- Carries the servo motor that turns a robot's turret on its fixed base, on top of the turret's round cast tower. The motor's pinion hangs down through the plate into the gear case.
- Datum: motor axis, on the tower's top face.
- Tower: face 136 mm across, bore 76 mm, six M8 threads on a 96 mm circle from 0°, and two 6 mm pins on that circle at 90° and 270°.
- Motor: 180 mm square flange, pilot 114.3 mm and 4 mm long, four M12 screws on a 200 mm circle at 45°, mass 24 kg.
- Pinion: 64 mm over its teeth, pitch circle 60 mm, in mesh 73 mm below the tower's top face. It must pass with the motor.
- Peak motor torque 47 N m before losses, reversing. The pinion's place sets the tooth mesh.
- Grease below, factory air above.
- 400 a year.

The motor's bolt circle is wider than the tower, so a plate has to step from one pattern to the other. The difficulty is that the tower's screws lie under the motor.

They are sunk into the floor of the motor's pilot recess. The recess is 5 mm deep and the pilot 4 mm long, so it clears the flush heads by 1 mm. The counterbores reach a radius of 55.5 mm, inside the recess's 57.15 mm.

At 20 mm thick, the plate gives the M12 screws 20 mm of thread in aluminium and keeps 7 mm under the M8 heads. Peak torque twists each M8 sideways with 47 / (6 × 0.048) = 163 N. The pinion's tooth force, 47 / (0.030 × cos 20°) = 1667 N, adds 1667 / 6 = 278 N, so the worst screw takes up to 441 N. Acting 73 mm below the joint, that force also tilts the plate and pulls on a screw with up to 1667 × 0.073 / (3 × 0.048) = 845 N. At a friction of 0.1 this needs 441 / 0.1 + 845 = 5255 N of preload, and a tightened M8 gives over 15 kN.

The 76 mm bore passes the 64 mm pinion with 6 mm to spare all round. The pilot and the two reamed pin holes are finished from the motor's side, because together they place the pinion.

A laser cuts the 184 mm square and its bore. Milling adds the recess, counterbores and pin holes, and the M12 threads are tapped in a jig.

CAD program (CadQuery, mm):

```python
"""J1 motor plate."""

import cadquery as cq

LEAD = 0.5
CLEAR = {3: 3.4, 4: 4.5, 5: 5.5, 6: 6.6, 8: 9, 10: 11, 12: 13.5, 16: 17.5, 20: 22}
SINK = {4: 8, 5: 10, 6: 11, 8: 15, 10: 18, 12: 20, 16: 28, 20: 40}
MOTOR_PILOT = 114.3
MOTOR_CIRCLE = 200
MOTOR_SCREW = 12
TOWER_BORE = 76
TOWER_CIRCLE = 96
PAD = 184
MOTOR_PLATE = 20

# The blank
plate = (
    cq.Workplane("XY")
    .box(PAD, PAD, MOTOR_PLATE, centered=(True, True, False))
    .edges("|Z")
    .fillet(22)
    .faces(">Z")
    .workplane()
    .hole(TOWER_BORE)
)

# Motor pilot, with its lead-in
plate = (
    plate.faces(">Z")
    .workplane()
    .circle(MOTOR_PILOT / 2)
    .cutBlind(-5)
    .faces(">Z")
    .edges(cq.selectors.RadiusNthSelector(-1))
    .chamfer(LEAD)
)

# Tower screws
plate = (
    plate.faces(">Z")
    .workplane(offset=-5)
    .polarArray(TOWER_CIRCLE / 2, 0, 360, 6)
    .cboreHole(CLEAR[8], SINK[8], 8)
)

# Motor screws
plate = (
    plate.faces(">Z")
    .workplane()
    .polarArray(MOTOR_CIRCLE / 2, 45, 360, 4)
    .hole(MOTOR_SCREW)
)

# Dowel holes
plate = (
    plate.faces(">Z")
    .workplane(offset=-5)
    .polarArray(TOWER_CIRCLE / 2, 90, 360, 2)
    .hole(6)
)

result = plate
```
